The free end of an indexing table's camshaft carries a small switching cam, turning at 60 rpm within reach of hands. Please design the cover for it, which also holds the proximity switch.

The datum is the end face of the bearing cartridge, Ø128, on the shaft's axis. Two M5 threads lie in it, 54 mm to the left and right of the axis; its other screws are sunk below the face. The shaft ends 29 mm out, and the cam's lobe sweeps a radius of 31 mm.

The switch is an M12 x 1 barrel with two nuts, 6 mm thick and 18 mm across flats. It points up at the axis from below, 17 mm out from the datum, with its face 32 mm from the axis. It weighs 28 g, and its gap must be adjustable.

Stay within 70 mm of the axis sideways and upward. Fitters unplug the switch and take it off with the cover, to turn the shaft by hand. Indoors; 60 pieces a year.

A box open toward the cartridge does both jobs, and at 60 a year it needs no tool of its own: a cross is laser cut from 2 mm DC01, then folded into four walls and two feet, and painted.

The switch sets the width. With the walls' inner faces 40 mm from the axis, the inner nut ends at 34 mm and clears the lobe by 3 mm. The Ø12.5 hole lets the barrel slide until its two nuts clamp it, which sets the gap. The box is 38 mm high, so its roof clears the shaft's end by 7 mm.

The walls are 74 mm wide in an 84 mm box. That leaves the corners open by about 4 mm, without welding; a finger cannot enter, and the lobe is some 20 mm further in.

Only the two side walls have feet, each with a 5.5 mm hole for an M5 screw. The other two walls stop 1 mm short of the cartridge, so the feet alone bear. With the switch unplugged and two screws out, box and switch come off together.

The part in CadQuery (millimetres):

```python
"""Switch guard. A folded box whose feet lie on z = 0; the wall toward +y holds the switch."""

import math
import cadquery as cq

FLANGE_SCREW_R = 54
JACK_ANGLES = (0, 180)  # two M5 holes, for the switch guard or for jack screws
SWITCH_AT = 17
SWITCH_HOLE = 12.5
GUARD_W, GUARD_H, GUARD_T = 84, 38, 2
GUARD_WALL_W, GUARD_FOOT = 74, 62
THREADS = {  # pitch, tapping drill, clearance hole, counterbore
    4: (0.7, 3.3, 4.5, 8),
    5: (0.8, 4.2, 5.5, 10),
    6: (1, 5, 6.6, 11),
    8: (1.25, 6.8, 9, 14),
    10: (1.5, 8.5, 11, 17.5),
    12: (1.75, 10.2, 13.5, 20),
}


def polar(radius, angle):
    return radius * math.cos(math.radians(angle)), radius * math.sin(math.radians(angle))


outside, inside = GUARD_W / 2, GUARD_W / 2 - GUARD_T
top, under = GUARD_H, GUARD_H - GUARD_T
bend = 2 * GUARD_T  # outside radius of a fold; the inside one is GUARD_T

# along x, with its feet
along_x = (
    cq.Workplane("XZ")
    .moveTo(0, top)
    .lineTo(outside - bend, top)
    .tangentArcPoint((outside, top - bend), relative=False)
    .lineTo(outside, bend)
    .tangentArcPoint((outside + GUARD_T, GUARD_T), relative=False)
    .lineTo(GUARD_FOOT, GUARD_T)
    .lineTo(GUARD_FOOT, 0)
    .lineTo(inside + bend, 0)
    .tangentArcPoint((inside, bend), relative=False)
    .lineTo(inside, top - bend)
    .tangentArcPoint((outside - bend, under), relative=False)
    .lineTo(0, under)
    .close()
    .extrude(GUARD_WALL_W / 2, both=True)
    .mirror("YZ", union=True)
)

# along y, with walls that end at z = 1
along_y = (
    cq.Workplane("YZ")
    .moveTo(0, top)
    .lineTo(outside - bend, top)
    .tangentArcPoint((outside, top - bend), relative=False)
    .lineTo(outside, 1)
    .lineTo(inside, 1)
    .lineTo(inside, top - bend)
    .tangentArcPoint((outside - bend, under), relative=False)
    .lineTo(0, under)
    .close()
    .extrude(GUARD_WALL_W / 2, both=True)
    .mirror("XZ", union=True)
)

screw_holes = (
    cq.Workplane("XY")
    .pushPoints([polar(FLANGE_SCREW_R, a) for a in JACK_ANGLES])
    .circle(THREADS[5][2] / 2)
    .extrude(GUARD_T)
)
switch_hole = (
    cq.Workplane("XZ", origin=(0, GUARD_W / 2, SWITCH_AT))
    .circle(SWITCH_HOLE / 2)
    .extrude(GUARD_T)  # for an M12 sensor
)

result = along_x.union(along_y).cut(screw_holes).cut(switch_hole)
```
